This is the lowest plate of a folding quadcopter, and it holds the lower ends of the arm joints. Datum: craft centre, x left, y to the tail.

- Arm pivots, 3.0 mm shanks: (±29.5, ±76.5).
- A second 3.0 mm shank travels with each arm, 11.5 mm from its pivot. It swings 95 degrees inwards from (±33.3, ±65.7), and the plate must stop it at both ends.
- A 5.2 mm leg on each arm sweeps past, 25.2 mm from the pivot, and ends at (±29.9, ±51.4).
- M3 screws to the deck above: (±17.5, ±83.5), (±19.5, -21).
- Power board: M3 on a 30.5 mm square round (0, -1).
- Bulkhead screws, 2.9 mm: (±12.75, ±57).
- Screws above at (±19.5, 45) need a 2 mm key from below.
- The main leads cross the left edge at y = -1 and an aerial lead at y = 23; both must be held there.

Each arm brings 0.29 N m of bending, shared with the deck 14 mm above. Screws and washers rub on the plate. We need 1,000 a year.

The plate has to be stiff, flat and hard-wearing, so it is routed from 1.5 mm aluminium 7075-T6 and hard anodised. If it took an arm's whole 288 N mm where a pivot hole and slot leave about 20 mm, the stress would be 288 / (20 x 1.5² / 6) = 38 MPa, far below yield.

It is 78 mm wide at the arm roots and 46 mm at the waist. There the folded legs lie alongside with 4 mm to spare.

The travelling screws run in 3.3 mm slots of 11.5 mm radius. Each slot's centre line is 0.7 degrees short at both ends, which takes up the screw's play, so it stops at 0 and 95 degrees. The pivots are reamed to 3.1 mm, with a 0.3 mm chamfer on top where the screws enter.

Clearance holes are 3.2 mm, including two for the key and three for cable ties. The windows take out weight. Four further holes stand at (±17, ±49).

The model, in CadQuery:

```python
"""Bottom deck."""

import math
import cadquery as cq

DIAGONAL = 260
ROTOR_XY = DIAGONAL / 2 / math.sqrt(2)
CORNERS = {"front left": (1, -1), "front right": (-1, -1), "rear left": (1, 1), "rear right": (-1, 1)}
DECK_T = 1.5
LEG_L = 22.5
ARM_Z = LEG_L
M3_CLEAR = 3.2
PIVOT_D = 3.1
WINDOW_R, LEAD_IN = 2, 0.3
ARM_L, ARM_SWEEP, ROOT_PITCH, FOLD = 64, 19, 11.5, 95
LOCK_SLOT_W, LOCK_SLOT_SHORT = 3.3, 0.7  # the slot is so many degrees short at each end, where the lock screw stops
WAIST, NOSE_Y = 23, 89.5
NOSE_CORNER, EAR_CORNER, WAIST_CORNER = (33.5, 85), (40.5, 62), (WAIST, 58)
EAR_R, WAIST_R = 5, 10
END_POST, MIDDLE_POST, REAR_POST = (17.5, 83.5), (19.5, -21), (19.5, 45)
FRONT_POSTS = [(s * END_POST[0], -END_POST[1]) for s in (1, -1)]
TAIL_POSTS = [(s * END_POST[0], END_POST[1]) for s in (1, -1)]
MIDDLE_POSTS = [(s * MIDDLE_POST[0], MIDDLE_POST[1]) for s in (1, -1)]
REAR_POSTS = [(s * REAR_POST[0], REAR_POST[1]) for s in (1, -1)]
SKID_HOLES = (34, 98)
BRACE_Y = 57
BRACE_SCREWS = 25.5
STACK_Y = -1
STACK_PITCH = 30.5
STACK_HOLES = [(a * STACK_PITCH / 2, b * STACK_PITCH / 2) for a, b in CORNERS.values()]
BATTERY_PADS = {"plus": (14, -4), "minus": (14, 4)}
TIE_T = 0.8
LEAD_D = 3.2
LEAD_TIE_X = 19.4
LEAD_SPAN = BATTERY_PADS["minus"][1] + LEAD_D / 2
ESC_AT = (9.5, 39)
MAST_Y = 23


def polar(radius, angle):
    return radius * math.cos(math.radians(angle)), radius * math.sin(math.radians(angle))


def arm_place(sx, sy):
    """The arm's underside midway between its root screws, x toward the motor."""
    dx, dy = polar(ARM_L, ARM_SWEEP)
    angle = math.degrees(math.atan2(sy * dy, sx * dx))
    return cq.Location((sx * (ROTOR_XY - dx), sy * (ROTOR_XY - dy), ARM_Z), (0, 0, 1), angle)


def root_screw(sx, sy, side):
    """x, y of an arm's pivot (side 1) or of its lock screw (side -1)."""
    return (arm_place(sx, sy) * cq.Location((0, side * sx * sy * ROOT_PITCH / 2, 0))).toTuple()[0][:2]


PIVOTS = [root_screw(*c, 1) for c in CORNERS.values()]
LOCKS = [root_screw(*c, -1) for c in CORNERS.values()]


def lock_slot(pivot, lock, way):
    """The curved slot that a lock screw follows about its pivot, way 1 for counterclockwise."""

    def at(radius, angle, ahead=0):
        x, y = polar(radius, angle)
        tx, ty = polar(ahead, angle + way * 90)
        return pivot[0] + x + tx, pivot[1] + y + ty

    lock_angle = math.degrees(math.atan2(lock[1] - pivot[1], lock[0] - pivot[0]))
    start = lock_angle + way * LOCK_SLOT_SHORT
    middle = lock_angle + way * FOLD / 2
    end = lock_angle + way * (FOLD - LOCK_SLOT_SHORT)
    half = LOCK_SLOT_W / 2
    inner, outer = ROOT_PITCH - half, ROOT_PITCH + half
    return (
        cq.Workplane("XY")
        .moveTo(*at(outer, start))
        .threePointArc(at(outer, middle), at(outer, end))
        .threePointArc(at(ROOT_PITCH, end, half), at(inner, end))
        .threePointArc(at(inner, middle), at(inner, start))
        .threePointArc(at(ROOT_PITCH, start, -half), at(outer, start))
        .close()
        .extrude(DECK_T)
    )


def lower_deck():
    """The plate that the bottom and the middle deck share, with its four curved lock slots."""
    side = [NOSE_CORNER, EAR_CORNER, WAIST_CORNER]
    right = side + [(x, -y) for x, y in side[::-1]]
    left = [(-x, y) for x, y in right[::-1]]
    plate = cq.Workplane("XY").moveTo(*right[0])
    for point in right[1:]:
        plate = plate.lineTo(*point)
    plate = plate.threePointArc((0, -NOSE_Y), left[0])
    for point in left[1:]:
        plate = plate.lineTo(*point)
    plate = plate.threePointArc((0, NOSE_Y), right[0]).close().extrude(DECK_T)
    plate = plate.edges("|Z").filter(lambda e: abs(e.Center().x) > WAIST + 1).fillet(EAR_R)
    plate = plate.edges("|Z").filter(lambda e: abs(e.Center().x) < WAIST + 1).fillet(WAIST_R)
    for (sx, sy), pivot, lock in zip(CORNERS.values(), PIVOTS, LOCKS):
        plate = plate.cut(lock_slot(pivot, lock, -sx * sy))
    return (
        plate.faces(">Z")
        .workplane(origin=(0, 0, 0))
        .pushPoints(FRONT_POSTS + MIDDLE_POSTS + TAIL_POSTS + [(x, y + STACK_Y) for x, y in STACK_HOLES])
        .hole(M3_CLEAR)
    )


window = (
    cq.Workplane("XY", origin=(0, STACK_Y, 0))
    .rect(16, 24)
    .extrude(DECK_T)
    .edges("|Z")
    .chamfer(5)
    .edges("|Z")
    .fillet(WINDOW_R)
)
end_windows = cq.Workplane("XY").rarray(1, 139, 1, 2).rect(18, 13).extrude(DECK_T).edges("|Z").fillet(WINDOW_R)
rear_window = cq.Workplane("XY").center(0, 20).rect(16, 6).extrude(DECK_T).edges("|Z").fillet(WINDOW_R)

deck = (
    lower_deck()
    .cut(window)
    .cut(end_windows)
    .cut(rear_window)
    .faces(">Z")
    .workplane(origin=(0, 0, 0))
    # for the tie that relieves the main leads
    .pushPoints([(LEAD_TIE_X, STACK_Y + s * (LEAD_SPAN + TIE_T / 2)) for s in (1, -1)])
    .hole(M3_CLEAR)
    # for the aerial's tie, and for a key to the rear standoffs' screws
    .pushPoints([(LEAD_TIE_X, MAST_Y)] + REAR_POSTS)
    .hole(M3_CLEAR)
    .rarray(8, 2 * ESC_AT[1], 4, 2)
    .slot2D(20, 3, 90)
    .cutThruAll()
    .rarray(*SKID_HOLES, 2, 2)
    .hole(M3_CLEAR)
    .rarray(BRACE_SCREWS, 2 * BRACE_Y, 2, 2)
    .hole(M3_CLEAR)
    # the reamed holes, with lead-ins at their upper mouths, where the root screws enter
    .pushPoints(PIVOTS)
    .cskHole(PIVOT_D, PIVOT_D + 2 * LEAD_IN, 90)
)

result = deck
```
